Job: one of two side walls that hold up a small tractor's dash and close its console.

Datum: the floor, straight below the dash's near edge; x forward, y up.
- The dash is 5 mm sheet, 220 mm long. Its top surface starts at (0, 517) and rises forward at 25°.
- An apron of the same sheet folds down from it with a 5 mm inside radius. Its inner face runs from about (3, 513) to (−46, 0).
- The floor ends at x = 50.
- The driver may haul on the steering wheel: 300 N fore or aft on each wall, 800 mm above the floor.
- Hoses rise inside, and hands must reach them from the front.
- Yearly need: 50.

Two edges are settled by the dash and the apron; the front edge is mine to draw. A flat plate of 5 mm S235, cut by laser and welded along floor and dash, is stiff enough and needs no bending.

The foot fills the floor from x = −46 to 50. The front edge rises 150 mm, then sweeps forward to a 55 mm deep nose under the dash's far end. This supports the overhang and leaves the console open in front for work on the hoses.

The narrowest place is about 82 mm wide, 150 mm up. There 300 N × 650 mm / 5,600 mm³ = 35 MPa.

The corner in the fold is rounded to 8 mm so that it clears the 5 mm bend. The plate stops 5 mm short of the dash's edge.

The part in FreeCAD (millimetres):

```python
"""Console side."""

from math import atan2, cos, degrees, radians, sin, tan

import FreeCAD as App
import Part
from FreeCAD import Vector

FRAME_Z = 400
FRAME_H = 150
TOP_Z = FRAME_Z + FRAME_H
FLOOR_Y = (1100, 1980)
FLOOR_T = 3
FLOOR_Z = TOP_Z + FLOOR_T
CONSOLE_T = 5
DASH_Y = 1930
DASH_Z = 1070
DASH_L = 220
DASH_TILT = 25
APRON_Y = 1880


def turned_by(point, angle, about=(0, 0)):
    """A point of a side view, turned by an angle and laid off from another."""
    c, s = cos(radians(angle)), sin(radians(angle))
    return about[0] + point[0] * c - point[1] * s, about[1] + point[0] * s + point[1] * c


def outline(*corners):
    """A face through corners (x, y), or (x, y, radius) where they are rounded."""
    points = [Vector(corner[0], corner[1], 0) for corner in corners]
    paths = []
    for i, corner in enumerate(corners):
        p = points[i]
        if len(corner) == 3:
            radius = corner[2]
            back = (points[i - 1] - p).normalize()
            ahead = (points[(i + 1) % len(points)] - p).normalize()
            half = back.getAngle(ahead) / 2
            inward = (back + ahead).normalize()
            reach = radius / tan(half)
            paths.append((p + back * reach, p + inward * (radius / sin(half) - radius), p + ahead * reach))
        else:
            paths.append((p,))
    edges = []
    for i, path in enumerate(paths):
        edges.append(Part.LineSegment(paths[i - 1][-1], path[0]).toShape())
        if len(path) == 3:
            edges.append(Part.Arc(*path).toShape())
    return Part.Face(Part.Wire(edges))


APRON_LEAN = degrees(atan2(DASH_Y - APRON_Y, DASH_Z - FLOOR_Z))
APRON_ANGLE = 270 - APRON_LEAN - DASH_TILT  # from the dash


def make_console_side():
    """Stands on the floor behind the apron and under the dash; drawn from the floor under the dash's near edge."""
    t, near = CONSOLE_T, (0, DASH_Z - FLOOR_Z)
    fold, far, chin = (turned_by(p, DASH_TILT, near) for p in ((t / 2 * tan(radians(APRON_ANGLE / 2 - 90)), -t), (DASH_L - 5, -t), (DASH_L - 5, -60)))
    heel, toe = fold[0] - fold[1] * tan(radians(APRON_LEAN)), FLOOR_Y[1] - DASH_Y
    side = outline((heel, 0), (toe, 0), (toe, 150, 100), (*chin, 30), far, (*fold, t + 3))
    return side.extrude(Vector(0, 0, t))


result = make_console_side()
Part.show(result)
```
